Two driven road wheels move a clockwork toy of under 200 g over smooth floors, and 200,000 are wanted a year. The axle lies 14 mm above the floor, and each wheel runs through an opening in the base, 24 mm long and 7 mm wide, centred 20 mm from the toy's middle plane. A brass hub carries the wheel: its 7 mm flange faces outward at 20.6 mm from the middle plane, with a hexagon spigot 4.2 mm across flats that is riveted over to 5.4 mm and ends at 21.45 mm, while the axle's tip reaches 21.75 mm; nothing hard may stand out past the wheel, which must bear 30 N when a child leans on one side, and 31 N mm of torque.

The axle's height sets the diameter at 28 mm. A solid steel disc 4 mm wide would weigh about 19 g, so the wheel is a cup pressed from 0.4 mm DC01: blanked, cupped, trimmed and pierced in dies.

The rim is 4 mm wide, from 18 to 22 mm off the middle plane, which leaves 1.5 mm to each side of the opening. Its rounded outer corner runs kindly on floors, and the turned-in rim stiffens the web under the 30 N load.

The middle of the web is dished inward by 1 mm. The flat there, over 8 mm across, seats the hub's flange, and the riveted end and the axle's tip stay behind the wheel's outer face. The cone between flat and web adds stiffness against side knocks.

The hole is a hexagon, 4.26 mm across flats, so torque passes by shape and the rivet only has to hold the wheel on.

The model, in build123d:

```python
"""Drive wheel. Its axis is y; y = 0 is the face of the hub's flange, 20.6 mm from the toy's middle plane, and +y points outward."""

from build123d import *

ROAD_D = 28
ROAD_WIDTH = 4
ROAD_T = 0.4
ROAD_DISH = 1
PINION_HEX = 4.2


def side(y):
    """The sketch plane at y, with the product's x and z as its axes; a negative extrusion goes toward +y."""
    return Plane.XZ.offset(-y)


def strip(line, thickness, radius):
    """The section of sheet bent along a centre line, with that inner radius."""
    with BuildSketch() as section:
        with BuildLine():
            FilletPolyline(line, radius=radius + thickness / 2)
        trace(line_width=thickness)
    return section.sketch


def spigot_hole():
    with BuildSketch() as hexagon:
        RegularPolygon(PINION_HEX / 2 + 0.03, 6, major_radius=False, rotation=30)
    return hexagon.sketch


def road_wheel_line(rim=ROAD_WIDTH):
    """The centre line (radius, y) of a road wheel's cup, from the hub's flange."""
    web, r = ROAD_DISH + ROAD_T / 2, (ROAD_D - ROAD_T) / 2
    return [(0, ROAD_T / 2), (r / 3, ROAD_T / 2), (r / 2, web), (r, web), (r, web + ROAD_T / 2 - rim)]


with BuildPart() as wheel:
    with BuildSketch():
        add(strip(road_wheel_line(), ROAD_T, 3 * ROAD_T))
    revolve(axis=Axis.Y)
    with BuildSketch(side(0)):
        add(spigot_hole())
    extrude(amount=-ROAD_T, mode=Mode.SUBTRACT)

result = wheel.part
```
